Two doors close the front of a tensile tester's cabinet and meet at its centreline. Design one that hangs on either side.

x runs from the centreline to the post, y back from the frame's front face, z up from the lower rail.

- Post: x = 331.9 mm. Upper rail: z = 327.45 mm.
- Pivots: 6 mm shoulder screws, driven into both rails from inside the door, at x = 308.9, y = 10 mm. The door rests on a washer at z = 3 mm.
- Magnetic catch, 40 N: its face is at y = 20 mm, x = 27 to 53, z = 4.5 to 16.5 mm. The door must give it something to hold.
- A door switch is pressed at x = 110, y = 20, z = 11.5 mm.
- A snap-in flush pull sits at x = 45 mm, at mid-height. Its body is 28 x 88 mm and 16 mm deep, and its clips reach behind a rim of up to 1.25 mm.
- The cabinet holds 230 V gear, so the door is earthed: a wire goes to an M5 weld stud inside the face, at x = 270, z = 201.9 mm on both doors.
- The door lies flush with the frame and opens at least 120°.
- 300 a year.

A folded tray in 1.21 mm DC01 gives a stiff, flat face and is magnetic, which the catch needs. It is laser cut, folded and powder coated. Bare, the sheet suits the pull's clips, but some 0.07 mm of coat on each face makes the rim 1.35 mm, 0.1 mm too thick for them. Masking the rim isn't enough: to hide the bare steel in front, the pull's 38 x 98 mm bezel must overlap the coat and rest on it, which still leaves 1.28 mm. So the door as drawn misses this need, and must be made of 1 mm sheet instead: coated on both faces, its rim is 1.14 mm, and the folds still stiffen it.

The face is 327.4 x 321.5 mm, which leaves 3 mm to post, rails and the second door. All four edges fold back 20 mm, deep enough to hide the pull's 16 mm body. The top and bottom folds turn in again by 14 mm. At the bottom this lip covers z = 3 to 17 mm at y = 20 mm, so the catch's magnet and the switch both meet it.

The 6.2 mm pivot holes are 20 mm from the hinge edge and halfway through the depth. The door's corners then swing on √(20² + 10²) = 22.4 mm, and the post is 23 mm away. A deeper door would soon rub.

The pull's opening, 28.4 x 88.4 mm, is at mid-height. Turned upside down, the same folded door fits the opposite side. The program leaves out the earth stud, which is welded on before coating, with its collar masked so that the wire's lug meets bare metal. It sits above mid-height on both doors, so from then on they are left and right.

The part in build123d (millimetres):

```python
"""Door. The origin is the middle of its face, which is x = 165.2, y = 0, z = 163.7 in the brief.
Here y points up and z out of the front; the pivots are at +x."""

from math import acos, sin, tan
from build123d import *

PANEL = 1.21
UP = (0, 0, 1)
RIGHT = (1, 0, 0)
FORE = (0, -1, 0)
AFT = (0, 1, 0)
SIDES = (-1, 1)
TUBE = 38.1
TOP_RAIL = 44.45
CAB_X = 370
CAB_BOTTOM = 70
CAB_TOP = 480
OPEN_X = CAB_X - TUBE
SILL, LINTEL = CAB_BOTTOM + TUBE, CAB_TOP - TOP_RAIL
DOOR_GAP, DOOR_T, DOOR_LIP, HINGE_IN = 3, 20, 14, 20
DOOR_W = OPEN_X - 1.5 * DOOR_GAP
DOOR_H = LINTEL - SILL - 2 * DOOR_GAP
DOOR_X = (DOOR_W + DOOR_GAP) / 2
PULL_X, PULL_W, PULL_H, PULL_RIM = 45, 38, 98, 5


def at(x=0, y=0, z=0, way=UP):
    """A place whose z points along way: out of the face, for a screw or its hole."""
    return Location(Plane((x, y, z), x_dir=AFT if abs(way[0]) == 1 else RIGHT, z_dir=way))


def outline(corners, plane=Plane.XY):
    """A sketch through corners (u, v), or (u, v, radius) where they are rounded."""
    points, ends, arcs = [Vector(c[0], c[1]) for c in corners], [], []
    for k, (corner, p) in enumerate(zip(corners, points)):
        if len(corner) == 2:
            ends.append((p, p))
            continue
        a, b = (points[k - 1] - p).normalized(), (points[(k + 1) % len(points)] - p).normalized()
        half, r = acos(a.dot(b)) / 2, corner[2]
        ends.append((p + a * (r / tan(half)), p + b * (r / tan(half))))
        arcs.append(Edge.make_three_point_arc(ends[-1][0], p + (a + b).normalized() * (r / sin(half) - r), ends[-1][1]))
    lines = [Edge.make_line(ends[k - 1][1], end[0]) for k, end in enumerate(ends) if (ends[k - 1][1] - end[0]).length > 1e-6]
    face = Face(Wire.combine(lines + arcs, 1e-5)[0])
    return plane * (face if face.normal_at().Z > 0 else -face)


def mirrored(corners):
    """Half an outline, completed across u = 0."""
    return [*corners, *((-c[0], *c[1:]) for c in reversed(corners))]


def folded(line, t, plane=Plane.XY):
    """The section of a bent sheet: the metal lies left of line, and the inside radius is t."""
    points = [Vector(*p) for p in line]
    ways = [(b - a).normalized() for a, b in zip(points, points[1:])]
    near, far = [], []
    for p, a, b in zip(points, [ways[0], *ways], [*ways, ways[-1]]):
        q, turn = p + Vector(UP).cross(a + b) * (t / (1 + a.dot(b))), a.cross(b).Z
        radii = ((), ()) if abs(turn) < 1e-9 else ((2 * t,), (t,)) if turn > 0 else ((t,), (2 * t,))
        near.append((p.X, p.Y, *radii[0]))
        far.append((q.X, q.Y, *radii[1]))
    return outline(near + far[::-1], plane)


def boss(d, z0, z1, places=(Location(),), mode=Mode.ADD):
    with Locations(*[place * Pos(0, 0, (z0 + z1) / 2) for place in places]):
        Cylinder(d / 2, z1 - z0, mode=mode)


def drill(places, d, depth):
    boss(d, -depth, 0, places, Mode.SUBTRACT)


x, y = DOOR_W / 2, DOOR_H / 2
with BuildPart() as part:
    extrude(folded([(x, -DOOR_T), (x, 0), (-x, 0), (-x, -DOOR_T)], PANEL, Plane.XZ), y - 2 * PANEL, both=True)
    extrude(folded(mirrored([(y - DOOR_LIP, -DOOR_T), (y, -DOOR_T), (y, 0)]), PANEL, Plane.YZ), x - 2 * PANEL, both=True)
    with Locations((PULL_X - DOOR_X, 0)):
        Box(PULL_W - 2 * PULL_RIM + 0.4, PULL_H - 2 * PULL_RIM + 0.4, 10, mode=Mode.SUBTRACT)
    drill([at(x - HINGE_IN, s * y, -DOOR_T / 2, way) for s, way in zip(SIDES, (FORE, AFT))], 6.2, PANEL)

result = part.part
```
